This housing carries the upright shaft on which a crawler's spray bar swings, and hangs from a crossbar. Datum: the shaft's axis, and the housing's foot face as z 0; x forward.

From below:
- a sealing can: spigot 80 diameter, 8 long, six M4 on a 91 circle
- an actuator: flange 70 diameter seated at z 10, pilot 47, four M4 on a 62 circle

Inside: bearings 47 x 14 at z 15 to 29 and 37 to 51, and a seal 37 x 7 at z 55 to 62. The shaft's flange turns above z 63.

Crossbar: x −54 to −29, z 44 to 64. It has upright M6 holes at x −41, y ±46, and level M5 holes at y ±26, z 54.

A 10 mm pin on the bar, at radius 30 and 45 degrees to the left of forward, reaches down to z 57. It must be stopped at 20 degrees each way against 54 N·m. Salt spray; 100 a year.

Bearings, actuator and can must share one axis, so I mill the housing from a 6061 block and bore their seats from below in one set-up. One 47 mm bore takes the actuator's pilot and both bearings, up to a shoulder at z 51. The seal has its own seat from above. Black anodising protects it.

The foot is a 100 mm disc, 18 mm high, which carries the can's screws. One solid block, 110 mm wide, rises behind the bore to the crossbar's underside, and its two ends take the M6 screws; the M5 screws pull the body against the crossbar's front. Above z 44 that face limits the wall behind the upper bearing to 5.5 mm, the least the bearings have anywhere round them.

For the stop, a curved groove 10.6 mm wide and 6 mm deep is milled into the top. The pin meets its ends with 54 / 0.03 = 1,800 N, taken by solid metal. The groove's side play lets the bar reach about 20.6 degrees.

The part in CadQuery (millimetres):

```python
"""Swing post."""

from math import cos, hypot, radians, sin, tan
import cadquery as cq

SIDES = (1, -1)  # left, right
PITCH = {3: 0.5, 4: 0.7, 5: 0.8, 6: 1.0, 8: 1.25, 12: 1.75}  # ISO coarse threads
FRONT_BAR_Z = 302
FRONT_BAR_T = 20
FRONT_HOLES_X = 71
EAR_Y = 46
BRACE_Y = 26
SWING_X, SWING_RANGE = 112, 20
POST_X, POST_FRONT, POST_Y, POST_TOP, POST_BASE, POST_FOOT, POST_D, POST_FILLET, FLUTE_X = 29, 37, 42, 320, 276, 258, 100, 7.5, 8
CAN_SPIGOT = 80
CAN_PCD = 91
ACTUATOR_SEAT = 268
ACTUATOR_PCD = 62
TOP_BEARING = 295
STOP_R = 30
STOP_ANGLE = 45
STOP_SLOT = 10.6


def polar(radius, angle):
    return radius * cos(radians(angle)), radius * sin(radians(angle))


def facing(normal, x_dir, origin):
    """A workplane on a face; z points out of it, as a screw's head does."""
    return cq.Workplane(cq.Plane(origin=origin, xDir=x_dir, normal=normal))


def half_section(*corners):
    """The sketch of a turned piece from its corners: (diameter, z)."""
    return cq.Workplane("XZ").polyline([(d / 2, z) for d, z in corners]).close()


def outline(bottom, top, *corners):
    """A plate between two heights from its corners: (x, y) or (x, y, radius)."""
    plate = cq.Workplane("XY", origin=(0, 0, bottom)).polyline([c[:2] for c in corners]).close().extrude(top - bottom)
    for corner in corners:
        if len(corner) > 2:
            middle = (*corner[:2], (bottom + top) / 2)
            plate = plate.edges(cq.selectors.NearestToPointSelector(middle)).fillet(corner[2])
    return plate


def both_sides(*corners):
    """The corners of one half, followed by their mirror images across the x axis."""
    return [*corners, *[(c[0], -c[1], *c[2:]) for c in reversed(corners)]]


def arc_slot(workplane, radius, start, span, width):
    """The sketch of a slot round the origin."""
    inner, outer = radius - width / 2, radius + width / 2
    middle, end = start + span / 2, start + span

    def tip(angle, outward):
        x, y = polar(radius, angle)
        dx, dy = polar(width / 2, outward)
        return x + dx, y + dy

    return (
        workplane.moveTo(*polar(inner, start))
        .threePointArc(polar(inner, middle), polar(inner, end))
        .threePointArc(tip(end, end + 90), polar(outer, end))
        .threePointArc(polar(outer, middle), polar(outer, start))
        .threePointArc(tip(start, start - 90), polar(inner, start))
        .close()
    )


def tapped(where, size, depth):
    """Cutters for blind threads, with two pitches of core hole under them, ending in the drill's point."""
    pitch = PITCH[size]
    core = (size - pitch) / 2
    bottom = depth + 2 * pitch
    point = core / tan(radians(70))
    cutter = (
        cq.Workplane("XZ")
        .polyline([(0, 0), (size / 2, 0), (size / 2, -depth), (core, -depth), (core, -bottom), (0, -bottom - point)])
        .close()
        .revolve(360, (0, 0, 0), (0, 1, 0))
        .val()
    )
    return where.eachpoint(lambda at: cutter.moved(at), True)


SWING_SHOULDER = TOP_BEARING + 14


def make_post():
    """Seats: seal 25 x 37 x 7, two 7204, the actuator's pilot, the can. The foot face lies at z 258 here, not at 0."""
    ear_x = FRONT_HOLES_X - SWING_X
    ears = both_sides((ear_x - 11, EAR_Y + 9, 9), (ear_x + 7, EAR_Y + 9, 9), (-15, POST_Y, 10), (-7, POST_Y))
    foot = (
        cq.Workplane("XY", origin=(0, 0, POST_FOOT))
        .circle(POST_D / 2)
        .extrude(POST_BASE - POST_FOOT)
        .union(outline(POST_FOOT, POST_BASE, *ears))
        .edges("|Z")
        .filter(lambda e: abs(hypot(e.Center().x, e.Center().y) - POST_D / 2) < 0.01 and e.Center().x < 0)
        .fillet(POST_FILLET)
    )
    flutes = (
        cq.Workplane("XY", origin=(0, 0, POST_BASE))
        .pushPoints([(FLUTE_X, side * (POST_Y + 8)) for side in SIDES])
        .circle(12)
        .extrude(POST_TOP - POST_BASE)
    )
    head = outline(POST_BASE, POST_TOP, *both_sides((-POST_X, POST_Y, 10), (POST_FRONT, POST_Y, 16))).cut(flutes)
    post = foot.union(outline(POST_BASE, FRONT_BAR_Z, *ears)).union(head)

    bore = half_section((0, POST_FOOT), (CAN_SPIGOT + 2, POST_FOOT), (CAN_SPIGOT, POST_FOOT + 1), (CAN_SPIGOT, ACTUATOR_SEAT), (48, ACTUATOR_SEAT), (47, ACTUATOR_SEAT + 0.5),
                        (47, SWING_SHOULDER), (32, SWING_SHOULDER), (32, POST_TOP - 7), (37, POST_TOP - 7), (37, POST_TOP - 0.5), (38, POST_TOP), (0, POST_TOP))
    post = post.cut(bore.revolve(360, (0, 0, 0), (0, 1, 0)))
    stop = arc_slot(cq.Workplane("XY", origin=(0, 0, POST_TOP)), STOP_R, STOP_ANGLE - SWING_RANGE, 2 * SWING_RANGE, STOP_SLOT)
    post = post.cut(stop.extrude(-6))

    can_screws = facing((0, 0, -1), (1, 0, 0), (0, 0, POST_FOOT)).polarArray(CAN_PCD / 2, 0, 360, 6)
    actuator_screws = facing((0, 0, -1), (1, 0, 0), (0, 0, ACTUATOR_SEAT)).polarArray(ACTUATOR_PCD / 2, 45, 360, 4)
    ear_screws = facing((0, 0, 1), (1, 0, 0), (ear_x, 0, FRONT_BAR_Z)).pushPoints([(0, side * EAR_Y) for side in SIDES])
    brace_screws = facing((-1, 0, 0), (0, 1, 0), (-POST_X, 0, FRONT_BAR_Z + FRONT_BAR_T / 2)).pushPoints([(side * BRACE_Y, 0) for side in SIDES])
    return (
        post.cut(tapped(can_screws, 4, 10))
        .cut(tapped(actuator_screws, 4, 11.5))
        .cut(tapped(ear_screws, 6, 17))
        .cut(tapped(brace_screws, 5, 11.5))
    )


result = make_post()
```
